Background: a removable front for a pendulum metronome. It must show the scale, come off without tools and keep the parked pendulum still in a school bag.

Heights are from the table, depths forward from the case's centre.

- The case's outline, which the cover continues: 47.3 mm to each side and to the front at height 68, narrowing to 21.9 and 20 at height 210.
- Behind it, a wall leans back 10°, from 29.7 mm in front at height 68 to 4.6 at the top.
- Below it, a ledge at height 68, 2.2 mm thick, has a slot whose front edge lies 42.3 mm in front and is 38.4 mm long.
- A latch edge, open from below, lies at height 199.4 and 6.5 mm in front, in an opening 10.7 mm wide.
- The parked rod is 3.5 mm wide, in the middle, with its tip at height 194, sprung back behind a lip on the scale, between two nibs. The player slides its weight down first.
- 100,000 a year.

The scale must be seen and the latch must flex, so I choose clear polycarbonate, moulded with a 1.8 mm wall. The shell opens toward the leaning wall, and the pins and hook lie along the same pull.

Two tabs, 7 mm wide, go through the slot with the cover tipped 22° forward. When the top is pushed home, their 1.1 mm toes swing under the ledge, so the closed cover can't be lifted out.

At the top a hook 9.5 mm wide snaps behind the latch edge with a 0.6 mm barb. It is about 13 mm long and 1.5 mm thick at its root, so snapping strains it by 1.5 × 1.5 × 0.6/13² = 0.8 %. A window above it lets the tool reach the barb.

Two pins at height 188.5 stand about 1 mm from either side of the rod. Fine ribs on both sides and the top give the fingers a grip.

CAD program (build123d, mm):

```python
"""Cover."""

from functools import cache
from math import cos, radians, sin, tan
from build123d import *

HEIGHT, RIM, LEDGE, WALL = 210, 3.5, 68, 2.2
ROWS = [(RIM, 55, 56, 5, 7.5, 5), (104, 42, 41.5, 4, 5.5, 6), (212, 21.5, 19.5, 2, 3, 7.5)]  # z, half width, half depth, side bow, front bow, corner
CROWN_ACROSS, CROWN_ALONG, TOP_EDGE, LEDGE_R = 55, 200, 6, 8
SLOT_FRONT = -42.3
COVER_STEP, COVER_WALL, COVER_GAP, LIP_BACK = 0.3, 1.8, 0.1, -40.5
GRIP_PITCH, GRIP_FROM, SIDE_GRIPS, TOP_GRIPS = 1.85, 137, 17, 11
TAB_X, TAB_W, PIN_X, PIN_Z, HOOK_W, HOOK_T, BARB = 15.5, 7, 3.8, 188.5, 9.5, 1.3, 0.6
TOE = 1.1
TOE_H = 1.7
LEAN, PIVOT = 10, (0, -38.9, 53)
SWING = Plane(PIVOT, x_dir=(1, 0, 0), z_dir=(0, -cos(radians(LEAN)), sin(radians(LEAN))))
SCALE_FACE = -5
SCALE_T = 1.5
LATCH_Y = 149.8
SIDE = Plane.YZ
WALL_FACE = SCALE_FACE - SCALE_T


def beside(y, z):
    """The case's y and z of a point in the rod's leaning frame (y up the rod, z toward the front)."""
    p = SWING.from_local_coords((0, y, z))
    return Vector(p.Y, p.Z)


LATCH = beside(LATCH_Y, WALL_FACE)  # the edge that the cover's hook catches behind
UP = (Align.CENTER, Align.CENTER, Align.MIN)


def rounded(corners):
    """A face from (x, y, corner radius) points."""
    with BuildSketch() as s:
        Polygon(*[c[:2] for c in corners], align=None)
        for x, y, r in corners:
            if r:
                fillet(s.vertices().sort_by_distance((x, y, 0))[0], r)
    face = s.face()
    return face if face.normal_at().Z > 0 else -face


def mirrored(half):
    return half + [(-x, *rest) for x, *rest in half[::-1] if x]


def row(z):
    """The pyramid's sizes at a height, on a parabola through the three rows."""
    share = [(z - b[0]) * (z - c[0]) / (a[0] - b[0]) / (a[0] - c[0]) for a, b, c in (ROWS, ROWS[1:] + ROWS[:1], ROWS[2:] + ROWS[:2])]
    return [sum(k * r[i] for k, r in zip(share, ROWS)) for i in range(1, 6)]


def plan(z, inset):
    """The pyramid's section: four bowed sides with round corners."""
    x, y, side_bow, front_bow, corner = row(z)
    x, y = x - inset, y - inset
    with BuildSketch() as s:
        with BuildLine():
            for way in (1, -1):
                ThreePointArc((way * (x - side_bow), front_bow - y), (way * x, 0), (way * (x - side_bow), y - front_bow))
                ThreePointArc((side_bow - x, way * (y - front_bow)), (0, way * y), (x - side_bow, way * (y - front_bow)))
        make_face()
        fillet(s.vertices(), corner - inset)
    return s.face()


@cache
def pyramid(inset=0):
    with BuildPart() as p:
        loft([Pos(0, 0, z) * plan(z, inset) for z in (0, ROWS[1][0], ROWS[2][0])])
        with BuildSketch(Plane.XZ):
            with Locations((0, HEIGHT - CROWN_ACROSS)):
                Rectangle(80, 80, align=(Align.CENTER, Align.MIN))
                Circle(CROWN_ACROSS - inset, mode=Mode.SUBTRACT)
            split(bisect_by=Plane.XZ.offset(CROWN_ACROSS / 3 - HEIGHT), keep=Keep.BOTTOM)
        crown = Axis((0, 0, HEIGHT - CROWN_ALONG), (1, 0, 0))
        add(Solid.revolve(p.pending_faces.pop().rotate(crown, -10), 20, crown), mode=Mode.SUBTRACT)
        fillet(p.faces().sort_by(Axis.Z)[-1].edges(), TOP_EDGE - inset)
    return p.part


def wall_y(z, depth):
    """Where the plane that lies depth in front of the rod passes the height z."""
    return PIVOT[1] + (z - PIVOT[2]) * tan(radians(LEAN)) - depth / cos(radians(LEAN))


def bay(inset):
    """The room that the cover takes: in front of the leaning wall and above the ledge."""
    z, y = LEDGE + inset, lambda z: wall_y(z, WALL_FACE + inset)
    with BuildPart() as p:
        with BuildSketch(SIDE):
            add(rounded([(-70, z + 0.7, 0), (y(z), z, LEDGE_R - inset), (y(220), 220, 0), (-70, 220, 0)]))
        extrude(amount=70, both=True)
    return p.part


def cover_grips():
    with BuildPart() as p:
        for k in range(SIDE_GRIPS):
            z = GRIP_FROM + k * GRIP_PITCH
            with BuildSketch(Plane((row(z)[0] - row(z)[2] - 1.5, wall_y(z, WALL_FACE) + 1, z), x_dir=(0, 1, 0), z_dir=(1, 0, 0))):
                Polygon((-20, -0.4), (0, -0.65), (0, 0.65), (-20, 0.4), align=None)
            extrude(amount=10)
        mirror(about=Plane.YZ)
        with BuildSketch(Plane((0, wall_y(HEIGHT, WALL_FACE) + 1, HEIGHT - 4))):
            with GridLocations(GRIP_PITCH, 0, TOP_GRIPS, 1):
                Polygon((-0.4, -20), (0.4, -20), (0.65, 0), (-0.65, 0), align=None)
        extrude(amount=6)
        add(pyramid(COVER_STEP - 0.45), mode=Mode.INTERSECT)
    return p.part


def hook_window():
    """Lets the mould reach the face of the hook's barb."""
    y, z, _ = LATCH
    with BuildPart() as p:
        with BuildSketch(SIDE):
            Polygon((y, z - 0.05), (y + BARB + 0.1, z + BARB + 0.05), (y + BARB + 0.1, z + 3.5), (y - 20, z + 3.8), (y - 20, z - 0.25), align=None)
        extrude(amount=HOOK_W, both=True)
        with BuildSketch(Plane.XY.offset(z - 1)):
            Polygon(*mirrored([(HOOK_W / 2 + 0.45, y - 20), (HOOK_W / 2 + 0.2, y + 1)]), align=None)
        extrude(amount=6, mode=Mode.INTERSECT)
    return p.part


def cover_hook():
    y, z, _ = LATCH
    with BuildPart() as p:
        with BuildSketch(SIDE):
            Polygon((y + 1.5, z - HOOK_T), (y + 1.5, z - 0.2), (y + BARB, z + BARB), (y - 19, z + BARB), (y - 19, z - HOOK_T - 0.45), align=None)
        extrude(amount=HOOK_W, both=True)
        with BuildSketch(Plane.XY.offset(z - 3)):
            Polygon(*mirrored([(HOOK_W / 2 + 0.15, y - 19), (HOOK_W / 2 - 0.1, y + 2)]), align=None)
        extrude(amount=6, mode=Mode.INTERSECT)
    return p.part


def cover_room():
    """The cover's hollow, above its bottom lip and round its pins and hook."""
    with BuildPart() as p:
        add(cover_hook())
        with BuildSketch(SIDE):
            Polygon((-60, LEDGE - 6), (LIP_BACK, LEDGE - 6), (LIP_BACK, LEDGE + 1.9), (-60, LEDGE + 2.3), align=None)
        extrude(amount=60, both=True)
        with Locations(Plane.XZ.offset(-wall_y(PIN_Z, SCALE_FACE + 0.8))):
            with Locations((PIN_X, PIN_Z), (-PIN_X, PIN_Z)):
                Cone(0.9, 1.5, 14.5, align=UP)
    return pyramid(COVER_STEP + COVER_WALL) - p.part


def cover_outside():
    with BuildPart() as p:
        add(pyramid(COVER_STEP))
        add(cover_grips())
        add(bay(COVER_GAP), mode=Mode.INTERSECT)
        add(cover_hook() - bay(COVER_GAP + 1))
        with BuildSketch(SIDE.offset(TAB_X), SIDE.offset(-TAB_X)):  # the tabs pass through the slot, and their toes hook under the ledge
            y, z = SLOT_FRONT + 0.15, LEDGE - WALL + 0.2
            Polygon((LIP_BACK, LEDGE + 1), (y, LEDGE + 1), (y, z), (y - TOE, z - TOE_H), (y - TOE, z - TOE_H - 0.5), (LIP_BACK, z - TOE_H - 0.6), align=None)
        extrude(amount=TAB_W / 2, both=True)
    return p.part


@cache
def make_cover():
    with BuildPart() as p:
        add(cover_outside())
        add([cover_room(), hook_window()], mode=Mode.SUBTRACT)
    return p.part


result = make_cover()
```
